- Holds the loose ball that supports the front of a small indoor robot; the ball must roll in every direction.
- Datum: the flat mounting face, 19 mm above the ground, with the ball's centre line as axis.
- Ball: steel, 15 mm, touching the ground. It goes in by hand from below and must stay in when the robot is lifted.
- Bolted up against a sheet floor with two M3 screws, 20 mm to each side of the axis. The floor has a 28 mm round opening on the axis.
- Load: 4 N upward through the ball, up to 0.85 m/s, no lubrication, household dust.
- Floor joints are up to 1 mm high, so nothing but the ball may come within 2 mm of the ground.
- 4,000 a year.

The ball slides in its seat without grease, so I choose acetal, which runs well on steel and is springy enough for a snap. It is injection moulded in one piece.

The ball's centre lies 11.5 mm below the face. Two crossed ribs, 3.9 mm wide, are hollowed to a sphere with 0.12 mm of play and carry the load near the axis. Their ends continue as four fingers round the ball. The mouth is 14 mm, so each finger gives 0.5 mm as the ball enters. At about 2.5 mm thick and 11.5 mm long, that strains it 1.5 x 2.5 x 0.5 / 11.5² = 1.4 %, which acetal takes easily.

The lips would need slides. Instead a slit runs through the flange under each lip, so blades in the mould form them and it opens straight.

The fingers end 2.9 mm above the ground. The flange is a diamond, 3 mm thick.

CAD program (FreeCAD, mm):

```python
"""Caster body, drawn upside down: the mounting face is z = 0, and +z points to the ground."""

import math
import FreeCAD as App
import Part
from FreeCAD import Vector

M3_HOLE = 3.4
FLOOR_Z = 19
CASTER_HOLES = 40
BALL_D = 15
BALL_PLAY, FINGER_MOUTH, DRAIN_D = 0.12, 14, 1.5
CASTER_T, CASTER_W, CASTER_END_R = 3, 26, 6
FINGER_T, FINGER_R, FINGER_PAST = 3.9, 10.8, 4.6
FINGER_SLIT = (5.4, 8.4, 5.4)  # from and to a radius, and how wide: each lip is cored from under the flange
BALL_DROP = FLOOR_Z - BALL_D / 2
FINGER_LIP = BALL_DROP + math.sqrt((BALL_D / 2 + BALL_PLAY) ** 2 - (FINGER_MOUTH / 2) ** 2)
DRAFT = 1
SLOPE = math.tan(math.radians(DRAFT))
ORIGIN, Z_AXIS = Vector(0, 0, 0), Vector(0, 0, 1)


def post(diameter, z0, z1, slope=SLOPE):
    """A drafted round boss or cored hole, of that diameter at z0 and growing toward z1."""
    height = abs(z1 - z0)
    way = Vector(0, 0, math.copysign(1, z1 - z0))
    return Part.makeCone(diameter / 2, diameter / 2 + slope * height, height, Vector(0, 0, z0), way)


def drafted(outline, height):
    """A prism on a level outline, narrowing away from it."""
    return Part.makeLoft([outline(0, 0), outline(SLOPE * height, height)], True, True)


def turned(points):
    """A section (r, z) in the plane XZ."""
    corners = [Vector(r, 0, z) for r, z in points]
    return Part.Face(Part.makePolygon(corners + corners[:1]))


def finger_slit():
    """The room under the lip of a finger that stands on +x."""
    inner, outer, width = FINGER_SLIT
    roof = [(outer - 0.7, BALL_DROP + 1.6), (FINGER_MOUTH / 2 - 0.2, FINGER_LIP + 0.5), (inner + 0.85, FINGER_LIP + 0.5)]
    ring = turned([(inner, 0), (outer, 0), *roof]).revolve(ORIGIN, Z_AXIS, 360)
    ring = ring.rotated(ORIGIN, Z_AXIS, 45)  # keeps the seam clear of the finger
    height = FINGER_LIP + 1
    low = width / 2
    high = low - height / math.tan(math.radians(87))
    trapezoid = Part.makePolygon([
        Vector(0, -low, 0), Vector(0, low, 0), Vector(0, high, height), Vector(0, -high, height), Vector(0, -low, 0)])
    return ring.common(Part.Face(trapezoid).extrude(Vector(FINGER_R, 0, 0)))


def root(inset, z):
    """The outline of two opposite fingers."""
    x, y = FINGER_R - inset, FINGER_T / 2 - inset
    return Part.makePolygon([Vector(-x, -y, z), Vector(x, -y, z), Vector(x, y, z), Vector(-x, y, z), Vector(-x, -y, z)])


def flange(inset, z):
    """The outline of the flange, a rhombus with round corners."""
    radius = CASTER_END_R - inset
    end = CASTER_HOLES / 2
    side = end * math.tan(lean)
    arcs = []
    for x, y, start, stop in [
        (side, 0, -lean, lean),
        (0, end, lean, math.pi - lean),
        (-side, 0, math.pi - lean, math.pi + lean),
        (0, -end, math.pi + lean, 2 * math.pi - lean),
    ]:
        points = [Vector(x + radius * math.cos(a), y + radius * math.sin(a), z) for a in (start, (start + stop) / 2, stop)]
        arcs.append(Part.Arc(*points))
    edges = []
    for i, arc in enumerate(arcs):
        edges += [Part.LineSegment(arcs[i - 1].EndPoint, arc.StartPoint).toShape(), arc.toShape()]
    return Part.Wire(edges)


top = BALL_DROP + FINGER_PAST
lean = math.asin((CASTER_W / 2 - CASTER_END_R) / (CASTER_HOLES / 2))

fingers = drafted(root, top)
fingers = fingers.makeFillet(1.6, [
    e for e in fingers.Edges if e.CenterOfMass.z > top - 0.01 and abs(e.CenterOfMass.x) > 1])

caster = drafted(flange, CASTER_T)
caster = caster.makeFillet(0.5, [e for e in caster.Edges if e.CenterOfMass.z > CASTER_T - 0.01])
caster = caster.fuse([fingers, fingers.rotated(ORIGIN, Z_AXIS, 90)]).removeSplitter()

land = [f for f in caster.Faces if abs(f.CenterOfMass.z - CASTER_T) < 0.001][0]
inner_wires = [w for w in land.Wires if not w.isSame(land.OuterWire)]
caster = caster.makeFillet(0.6, [e for w in inner_wires for e in w.Edges])

caster = caster.cut(Part.makeSphere(BALL_D / 2 + BALL_PLAY, Vector(0, 0, BALL_DROP)))
lead_in = turned([
    (0, BALL_DROP), (FINGER_MOUTH / 2, BALL_DROP), (FINGER_MOUTH / 2, FINGER_LIP + 0.4), (BALL_D / 2 + 0.1, top), (0, top)])
caster = caster.cut(lead_in.revolve(ORIGIN, Z_AXIS, 360).rotated(ORIGIN, Z_AXIS, 45))

slit = finger_slit()
for angle in (0, 90, 180, 270):
    caster = caster.cut(slit.rotated(ORIGIN, Z_AXIS, angle))
for y in (-CASTER_HOLES / 2, CASTER_HOLES / 2):
    caster = caster.cut(Part.makeCylinder(M3_HOLE / 2, CASTER_T + 2, Vector(0, y, -1)))
caster = caster.cut(post(DRAIN_D, 0, BALL_DROP))

result = caster.removeSplitter()
Part.show(result)
```
